I need the rod of a hydraulic cylinder that helps to lift a robot's arm. It only ever pulls, with up to 45 kN at 286 bar, and slides at up to 0.4 m/s.

Distances are from the cylinder's rear pivot. The rod's outer pivot moves between 598 and 815 mm. The bought rod end has a male M24x2 thread, 35 long, and its shoulder lies 80 mm short of that pivot.

The piston is held by an M16 screw that enters the rod by 27 mm. The piston reaches 36 mm behind the rod's inner end, and its seal ends 4 mm behind that end. The bore's floor is at 85 mm, and the seal must stay short of 348. The rod runs through a 40 mm bush, lip seal and wiper, in iron dust and coolant. We need 40 a year.

The length comes from the two ends of the stroke. Shut, the rod's outer end is at 518 mm, and the piston's back must clear the floor at 85. Open, the seal must stay short of 348. Only 383 to 397 mm satisfies both. At 394 the piston clears the floor by 3 mm, and the seal stops at 337.

A seal at 286 bar needs a hard, smooth track that dust won't score. The rod is cut from induction-hardened shafting, ground to 39.92 mm, hard-chromed by 25 µm a side and polished to Ra 0.2. That brings it to a running fit in the 40 mm bush.

The core under the hard skin is soft, so both ends can be tapped: M16, 30 deep, and M24x2, 38 deep. Round the M24 thread the pull gives 45,000 / 799 = 56 MPa. The outer end has a slim chamfer, 1.5 by 4 mm, so that it enters the seal without cutting its lip.

The part in FreeCAD (millimetres):

```python
"""Piston rod, as ground for its chrome. z runs from its inner end, at the piston, to its outer end, and not from the cylinder's rear pivot."""

import FreeCAD as App
import Part
from FreeCAD import Vector

Z = Vector(0, 0, 1)
PITCH = {3: 0.5, 4: 0.7, 5: 0.8, 6: 1, 8: 1.25, 10: 1.5, 12: 1.75, 16: 2, 20: 2.5, 24: 3}
LEAD_IN = 0.5
SEAL_LEAD = 1.5
TURNED_LEAD_L = 4
ROD_D = 40
ROD_L = 394
ROD_PLAY = 0.03
ROD_CHROME_UM = 25
ROD_GROUND_D = ROD_D - ROD_PLAY - 2 * ROD_CHROME_UM / 1000


def spin(profile):
    """Revolves the points (radius, height) about z."""
    points = [Vector(r, 0, z) for r, z in profile]
    face = Part.Face(Part.makePolygon(points + points[:1]))
    return face.revolve(Vector(0, 0, 0), Z, 360)


def tapped(point, along, size, length, pitch=None):
    pitch = pitch or PITCH[size]
    d = round(size - pitch + 0.01, 1)
    mouth = point - along * 0.02
    return [
        Part.makeCylinder(d / 2, length + 3 * pitch + 0.02, mouth, along),
        Part.makeCylinder(size / 2, length + 0.02, mouth, along),
    ]


r = ROD_GROUND_D / 2
PISTON_ROD = [
    (0, 0),
    (r - LEAD_IN, 0),
    (r, LEAD_IN),
    (r, ROD_L - TURNED_LEAD_L),
    (r - SEAL_LEAD, ROD_L),
    (0, ROD_L),
]
PISTON_ROD_HOLES = tapped(Vector(0, 0, 0), Z, 16, 30) + tapped(Vector(0, 0, ROD_L), -Z, 24, 38, 2)

rod = spin(PISTON_ROD)
for hole in PISTON_ROD_HOLES:
    rod = rod.cut(hole)

result = rod.removeSplitter()
Part.show(result)
```
